- Holds a small air cylinder at the right distance from a conveyor beam. The cylinder's rod stops trays.
- Datum: the beam's face, on the middle of its slot; x along the conveyor, z up.
- Cylinder: its back is a flat 32 mm wide, 30 mm from the beam's face. Two M5 screws at x = ±11, z = 0 run through the cylinder to nuts in the slot.
- Beam: flat from z = -15 to z = 45, with 8.2 mm slots at z = 0 and z = 30.
- Load: a 0.7 kg tray arrives at 0.3 m/s. Stopped within 0.6 mm by parts that spring, it pushes with up to about 105 N along x, 65 mm above the screws and 39 mm from the beam.
- 240 a year, indoors.

This is a block in compression between two flat faces, so I saw it from 6061-T6 bar and drill it in a jig. Its thickness is the 30 mm gap.

The tray's push tries to rock the block on the beam: 105 N x 39 mm = 4.1 N m. A face 38 mm wide resists that with about 4,100 / 19 = 216 N at its edge, while each M5 screw clamps with several kilonewtons; their friction also holds the twist of 105 N x 65 mm. The 40 mm height reaches well past the slot above and below, so the block bears on solid metal, though 5 mm of it hangs below the beam.

Two plain 5.5 mm holes at ±11 mm let the cylinder's own screws pass, so the spacer needs no thread. They leave 5.25 mm of metal to each end. It is symmetrical, so it can't be fitted the wrong way round.

CAD program (CadQuery, mm):

```python
"""Stop spacer. Here z runs from the beam's face to the cylinder, and y is the brief's z."""

import cadquery as cq

PROFILE_W = 30
PROFILE_OUT = 82
PROFILE_IN = PROFILE_OUT - PROFILE_W
CYLINDER_D = 44
CYLINDER_SPACER = PROFILE_IN - CYLINDER_D / 2
STOP_SCREW = 11
CLEAR = {2.5: 2.9, 3: 3.4, 4: 4.5, 5: 5.5, 6: 6.6, 8: 9}


def pair(x, y=0):
    return [(-x, y), (x, y)]


screw = STOP_SCREW

spacer = (
    cq.Workplane("XY")
    .box(2 * screw + 16, 40, CYLINDER_SPACER, centered=(True, True, False))
    .faces(">Z")
    .workplane(origin=(0, 0, 0))
    .pushPoints(pair(screw))
    .hole(CLEAR[5])
)

result = spacer
```
